This is the body of a small LPG pilot that lights a heating torch: 1.2 kW at 0.5 bar, drawing its own air. Datum: the mouth, on the body's axis; heights run up from it.
- Held by a split collar, 20 mm bore and 10 mm high, its top at 46 mm.
- Gas comes by an 8 mm stainless tube from above, whose joint must be gas-tight and conduct the spark's return.
- Jet: M5 thread 4 mm long, 6 mm hexagon, 4 mm high with its tip, fitted from the mouth.
- Spark electrode: M6 x 0.75 from above with an 8 mm hexagon, 4 mm ceramic and 1.2 mm wire, reaching 50 mm below its seat. It must spark to the body near the mouth.
- The body reaches about 250 °C and gets splashed.
- Six a year.

Heat, water and a brazed joint point to stainless steel, and the body is round, so it is turned and then drilled.

The lower part is a 20 mm tube with a 17 mm bore. Above it a 26 mm head rests on the collar, which fixes the height. The metal above the bore is 14 mm thick: 8 mm for the gas tube's socket and 6 mm for the jet's thread, both in one line 4 mm off the axis. The socket is 8.1 mm wide, a 0.05 mm gap all round for silver brazing.

The electrode sits 5.5 mm off the axis on the other side. Its hexagon just clears the tube, by 0.9 mm, so the braze fillet has to stay small. Its wire ends 8 mm above the mouth and 2.4 mm from the wall, which is the spark gap.

Four 5 mm air holes lie at 31 mm, below both the jet's tip and the collar, so the gas stream draws air in and nothing covers them.

The model, in CadQuery:

```python
"""Pilot burner."""

import cadquery as cq

LEAD_IN = 0.5
BURNER_D, BURNER_BORE, BURNER_L, BURNER_HEAD_D, BURNER_HEAD_L, BURNER_ROOM_L, AIR_D, AIR_AT = 20, 17, 46, 26, 12, 44, 5, 31
TUBE_D = 8
TUBE_OFF = -4
TUBE_IN = 8
ELECTRODE_OFF = 5.5
JET_THREAD = 5

top = BURNER_L + BURNER_HEAD_L
burner = (
    cq.Workplane("XY")
    .circle(BURNER_D / 2)
    .extrude(BURNER_L)
    .faces("<Z")
    .chamfer(LEAD_IN)
    .faces(">Z")
    .workplane(origin=(0, 0, BURNER_L))
    .circle(BURNER_HEAD_D / 2)
    .extrude(BURNER_HEAD_L)
    .faces(">Z")
    .chamfer(1)
    .faces("<Z")
    .workplane(origin=(0, 0, 0))
    .hole(BURNER_BORE, BURNER_ROOM_L)
)

burner = (
    burner.faces(">Z")
    .workplane(origin=(0, 0, top))
    .pushPoints([(0, TUBE_OFF)])
    .cboreHole(JET_THREAD, TUBE_D + 0.1, TUBE_IN, depth=top - BURNER_ROOM_L)
    .faces(">Z")
    .workplane(origin=(0, 0, top))
    .pushPoints([(0, ELECTRODE_OFF)])
    .hole(6, top - BURNER_ROOM_L)
)

for plane in ("XZ", "YZ"):
    air_hole = cq.Workplane(plane, origin=(0, 0, AIR_AT)).circle(AIR_D / 2).extrude(BURNER_D / 2, both=True)
    burner = burner.cut(air_hole)

result = burner
```
